- Fixed side of a thermostat's 230 V contact. It brings in the live lead and carries an adjustable magnetic pole.
- Datum: the thermostat's spindle axis, x and y in mm; the upper face lies against the case's seat.
- Fixed contact: silver rivet, 2 mm shank, staked at (-54, -2).
- Pole: M4 × 4 steel set screw at (-53, 3), adjusted once, then varnished.
- Case: 2.9 screw at (-48.5, 9.3); two pegs just under 2 across at x -54 and -43, y 9.3.
- Lead: 0.75 mm², welded in an eye near x -58, y 9.3.
- Room: x -62.4 to -38, y -6 to 13.4.
- Current 2.1 A, about 11 A for seconds. Contact and magnet forces are a few newtons.
- The contact's height must not shift in use.
- 20,000 a year.

Everything here is a hole in one flat plate, so it is blanked from strip and then tapped. Brass C260 conducts, can be tapped and is not magnetic, so the steel pole screw alone attracts the magnet.

Thickness is the main choice. At 2 mm the M4 screw gets nearly three threads, enough for a screw that is set once and locked with varnish. The plate is also rigid: the contact overhangs the mounting screw by 11.3 mm, and 1 N there moves it by less than 0.001 mm.

Two peg holes, 11 mm apart on either side of the screw, fix the arm's direction, so the contact meets its partner without adjustment. The contact and pole holes lie 5.1 mm apart, with 2.1 mm of metal between them.

One corner extends to x -61.5 for the lead's 2 mm eye. It lies in line with the screw and pegs, away from the contact, so a tug on the lead hardly moves the contact.

The model, in OpenSCAD:

```openscad
// Contact arm.

$fn = 96;

CLEAR = 3.4;
CONTACT_AT = [-54, -2];
CONTACT_D = 3.5;
MAGNET_AT = [-53, 3];
POLE_SCREW = [4, 4];
ARM_T = 2;
ARM_XS = [-61.5, -40];
ARM_Y = 9.3;
SIDE_Y = 13;
ARM_SCREW = [-48.5, ARM_Y];
ARM_PEGS = [[-54, ARM_Y], [-43, ARM_Y]];
ARM_EYE = [-58.3, ARM_Y];
CORNER_R = 0.5;  // of stamped pieces
EYE_D = 2;
eps = 0.01;


// Holes of diameter d through the arm.
module holes(d, at) {
    for (p = at)
        translate([p[0], p[1], -eps])
            cylinder(d = d, h = ARM_T + 2 * eps);
}


// A stamped piece, with its outer and inner corners rounded.
module blank(outline, thickness) {
    linear_extrude(thickness)
        offset(r = -CORNER_R)
            offset(r = 2 * CORNER_R)
                offset(delta = -CORNER_R)
                    polygon(outline);
}


function arm_outline() =
    let (left = ARM_XS[0], right = ARM_XS[1], near = CONTACT_AT[1] - CONTACT_D)
    [
        [left + 4, near],
        [right, near],
        [right, SIDE_Y],
        [left, SIDE_Y],
        [left, ARM_Y - 3.5],
        [left + 4, ARM_Y - 3.5]
    ];


module arm() {
    difference() {
        blank(arm_outline(), ARM_T);
        holes(CLEAR, [ARM_SCREW]);
        holes(POLE_SCREW[0], [MAGNET_AT]);  // M4
        holes(EYE_D, concat([CONTACT_AT], ARM_PEGS, [ARM_EYE]));
    }
}

arm();
```
